A valve box, 300 mm wide and about 12 kg with its contents, hangs on a round mast. Two brackets stick out from the mast, one above the other, each ending in an upright edge 90 mm wide and 9.5 mm thick. The brackets are too narrow for the box, so each needs a crosspiece, which is welded to its end.

Take the middle of the bracket's end as datum. The box's back has holes for M6 screws 125 mm to either side, at the datum's height, and lies flat against the crosspiece, 6.35 mm in front of the bracket's end. The screws are put in from inside the box, and nobody can hold a nut behind.

Someone may lean on a corner of the box with 200 N. The crosspiece shouldn't show beside the box. 240 a year.

No nut can be held behind, so the crosspiece must carry the threads itself. A strip of 6.35 mm S235 fills the space between bracket and box, and holds six turns of M6.

It is cut by laser to 285 x 25 mm. That leaves 17.5 mm beyond each screw and keeps the ends 7.5 mm inside the box's sides. The 25 mm height gives the weld room above and below the bracket's end.

From the bracket's edge to a screw is 80 mm, and to the box's corner 105 mm. If one end of the strip took the whole 200 N from the corner, it would bend with 21 N m, or 125 MPa on 168 mm³, about half of yield.

The M6 threads, 250 mm apart, are tapped after welding, which would otherwise pull or foul them.

The model, in FreeCAD:

```python
"""Box rail."""

import FreeCAD as App
import Part
from FreeCAD import Vector

T6 = 6.35
BOX_RAIL, BOX_SCREWS = (285, 25), (250, 362)
BOX_RAIL_SCREWS = [(k * BOX_SCREWS[0] / 2, 0) for k in (-1, 1)]


def holes(plate, d, points, t):
    """Round holes through the plate."""
    for x, y in points:
        plate = plate.cut(Part.makeCylinder(d / 2, t + 2, Vector(x, y, -1)))
    return plate


size = BOX_RAIL
r = 3
t = T6
patterns = {6: BOX_RAIL_SCREWS}

plate = Part.makeBox(size[0], size[1], t, Vector(-size[0] / 2, -size[1] / 2, 0))
corners = [
    e for e in plate.Edges
    if abs(e.Vertexes[0].Z - e.Vertexes[-1].Z) > t / 2
]
plate = plate.makeFillet(r, corners)
for d, points in patterns.items():
    plate = holes(plate, d, points, t)

result = plate
Part.show(result)
```
